A wheel hub runs on its own bearings round a fixed, hollow axle. A gearmotor inside the axle has to turn the hub through this part.

All places are from the hub's outer face:

- Gearmotor shaft: 40 mm diameter, ending 68 mm outside. Key 12 x 8 x 63 mm, 5 mm deep in the shaft, its middle 34.5 mm outside.
- Hub: 200 mm outside diameter, bore 149.97 mm, with the bearing 13 mm inside. Six M8 threads on a 175 mm circle.
- The axle ends 4 mm inside. A circlip with lugs to 126 mm diameter ends 9.9 mm inside. Neither turns.
- Torque: 143 N m in service, 299 N m when the brake closes.
- Gritty floors: the bearing space must be sealed, at the hub and at the shaft.
- The wheel must come off from outside.
- 80 a year.

Torque enters at a 40 mm shaft and leaves at a 175 mm screw circle, so the part is a disc with a boss, turned from C45 bar. The disc is 190 mm across and 12 mm thick. At 299 N m its six M8 screws share 3.4 kN.

The key decides the boss length. Braking puts 15 kN on it, about 110 MPa on the straight 51 mm of its flank in the hub, so the bore is 69 mm long and takes the whole key. The keyway is broached. An M6 set screw through the 68 mm boss presses the key into its seat. Its hole opens into the keyway, so it goes in with thread lock, which holds it and seals its thread against grit.

A 10 mm spigot enters the hub bore and carries a 2.5 mm O-ring, squeezed by about a fifth. Inside, it is hollowed to 136 mm, which clears the circlip's lugs by nearly 5 mm. A 52 mm seat at the outer end takes a pressed-in cap that seals the shaft.

The part in OpenSCAD (millimetres):

```openscad
// Drive flange. z = 0 is the middle of the wheel; the hub's outer face is at z = 65, and outside is +z.

$fn = 192;
eps = 0.01;

PASS_8 = 9;  // clearance hole
LEAD = 0.5;  // lead-in chamfers
WHEEL_W = 130;
BEARING_OD = 150;
CAP_D = 190;
CAP_T = 12;
CAP_PCD = 175;
CAP_SPIGOT = 10;
CAP_RECESS = 136;
CAP_BOSS = 68;
CAP_BOSS_L = 57;
ORING_D = 146;
ORING_SLOT = 3.3;
REDUCER_SHAFT = 40;
WHEEL_KEY = [12, 8, 63, 5, 3.3];  // DIN 6885: width, height, length, depth in the shaft, depth in the hub
// from the end of the drive flange's bore; the cap that closes it
SET_SCREW_IN = 24;
HUB_CAP = 52;
HUB_CAP_T = 7;

WIDE_SLIP = 0.12;
HUB_SEAT = BEARING_OD - 0.03;

CAP_FACE = WHEEL_W / 2;
CAP_END = CAP_FACE + CAP_T + CAP_BOSS_L;
ORING_AT = CAP_FACE - CAP_SPIGOT / 2;

low = CAP_FACE - CAP_SPIGOT;
spigot = HUB_SEAT - WIDE_SLIP;
top = CAP_FACE + CAP_T;
end = CAP_END + HUB_CAP_T + LEAD;

// An upright cylinder from z0 to z1.
module cyl(d, z0, z1) {
    translate([0, 0, z0])
        cylinder(d = d, h = z1 - z0);
}

// Upright holes from z0 to z1, evenly spaced on a bolt circle.
module bores(d, z0, z1, pcd, count) {
    for (k = [0 : count - 1])
        rotate([0, 0, 360 * k / count])
            translate([pcd / 2, 0, 0])
                cyl(d, z0 - eps, z1 + eps);
}

// The half section of a round piece, from its corners as [diameter, z].
module section(steps) {
    polygon([for (p = steps) [p[0] / 2, p[1]]]);
}

// A hub's keyway, toward +x.
module keyway(bore, key, z0, z1) {
    translate([0, -key[0] / 2, z0 - eps])
        cube([bore / 2 + key[4], key[0], z1 - z0 + 2 * eps]);
}

difference() {
    rotate_extrude()
        section([
            [CAP_RECESS, low],
            [spigot - 2 * LEAD, low],
            [spigot, low + LEAD],
            [spigot, ORING_AT - ORING_SLOT / 2],
            [ORING_D, ORING_AT - ORING_SLOT / 2],
            [ORING_D, ORING_AT + ORING_SLOT / 2],
            [spigot, ORING_AT + ORING_SLOT / 2],
            [spigot, CAP_FACE],
            [CAP_D, CAP_FACE],
            [CAP_D, top],
            [CAP_BOSS, top],
            [CAP_BOSS, end - 1],
            [CAP_BOSS - 2, end],
            [HUB_CAP + 2 * LEAD, end],
            [HUB_CAP, end - LEAD],
            [HUB_CAP, CAP_END],
            [REDUCER_SHAFT, CAP_END],
            [REDUCER_SHAFT, CAP_FACE + LEAD],
            [REDUCER_SHAFT + 2 * LEAD, CAP_FACE],
            [CAP_RECESS, CAP_FACE]
        ]);

    bores(PASS_8, CAP_FACE, top, CAP_PCD, 6);
    keyway(REDUCER_SHAFT, WHEEL_KEY, CAP_FACE, CAP_END);
    translate([0, 0, CAP_END - SET_SCREW_IN])
        rotate([0, 90, 0])
            cyl(6, REDUCER_SHAFT / 2, CAP_BOSS);
}
```
